The hub links a motor shaft to the glass disc of its encoder. Any run-out shows up as a position error: the disc has 2,500 lines at 18 mm radius.

Start from the shoulder at the shaft's end, 26 mm across. From it stands a stub, 9.98 mm in diameter and 12.5 mm long, with an M4 thread in its end. Two bearings of 15 × 24 × 5 carry the encoder's body; they lie from 4.5 to 9.5 and from 12 to 17 mm. Their inner rings are about 17.9 mm across at the face. The disc is 44 mm outside, 16.06 mm in the bore and 1 mm thick, with its front at 20 mm. A circuit board begins at 23 mm and has a 10 mm hole on the centre.

It runs dry, at up to 2,000 rpm; 3,000 a year.

One line with its gap is 2π × 18/2,500 = 0.045 mm wide, so 0.01 mm off centre already costs about a fifth of that. Journal and bore are therefore turned in one chucking. Free-cutting brass C360 suits such small, accurate turning.

The 10 mm bore slides on the stub, and the nose seats on the shaft's shoulder. The journal is 14.98 mm, which leaves a thin gap for bonding the bearings. A 17 mm step stops the rear bearing and touches only its inner ring.

A 26 mm flange backs the disc, and a 16 mm boss places it only roughly: with a bore of 16.06 mm the disc can still sit 0.03 mm off centre, two thirds of a line. It must therefore be centred by its track under a microscope, to within 0.01 mm, while the hub is turned in its bonded bearings and before the disc's glue sets. Inside, a 5 mm web takes the pull of an M4 screw. The web stands 0.5 mm off the stub, so the nose does seat. The screw's head sinks into an 8 mm counterbore, within reach through the board's hole.

The model, in CadQuery:

```python
"""Encoder hub. The shaft's shoulder is at z = -3, and z runs from there toward the disc."""

import cadquery as cq

CLEAR = {2.5: 2.7, 3: 3.4, 4: 4.5, 5: 5.5, 6: 6.6, 8: 9}  # clearance holes
LEAD_IN = 0.5
STUB_D = 10
ENCODER_FLOOR = 14
ENCODER_BEARING = (15, 24, 5)
BOND_PLAY = 0.02
HUB_NOSE, HUB_STEP_D, HUB_FLANGE_D, HUB_FLANGE_Z, HUB_BOSS_D, HUB_END, HUB_WEB_Z, HUB_CBORE_D = 3, 17, 26, 15, 16, 19.5, 10, 8
DISC_Z = 17


def half_section(points):
    """The half section of a round piece, from (diameter, z)."""
    return cq.Workplane("XZ").polyline([(d / 2, z) for d, z in points]).close()


HUB_D = ENCODER_BEARING[0] - BOND_PLAY
HUB_FRONT = [(HUB_D - 2 * LEAD_IN, -HUB_NOSE), (HUB_D, LEAD_IN - HUB_NOSE), (HUB_D, ENCODER_FLOOR), (HUB_STEP_D, ENCODER_FLOOR), (HUB_STEP_D, HUB_FLANGE_Z),
             (HUB_FLANGE_D, HUB_FLANGE_Z), (HUB_FLANGE_D, DISC_Z)]
HUB_REAR = [(HUB_BOSS_D, DISC_Z), (HUB_BOSS_D, HUB_END - LEAD_IN), (HUB_BOSS_D - 2 * LEAD_IN, HUB_END)]
HUB_BORE = [(HUB_CBORE_D, HUB_END), (HUB_CBORE_D, HUB_FLANGE_Z), (CLEAR[4], HUB_FLANGE_Z), (CLEAR[4], HUB_WEB_Z),
            (STUB_D, HUB_WEB_Z), (STUB_D, LEAD_IN - HUB_NOSE), (STUB_D + 2 * LEAD_IN, -HUB_NOSE)]

hub = half_section([*HUB_FRONT, *HUB_REAR, *HUB_BORE]).revolve(360, (0, 0, 0), (0, 1, 0))

result = hub
```
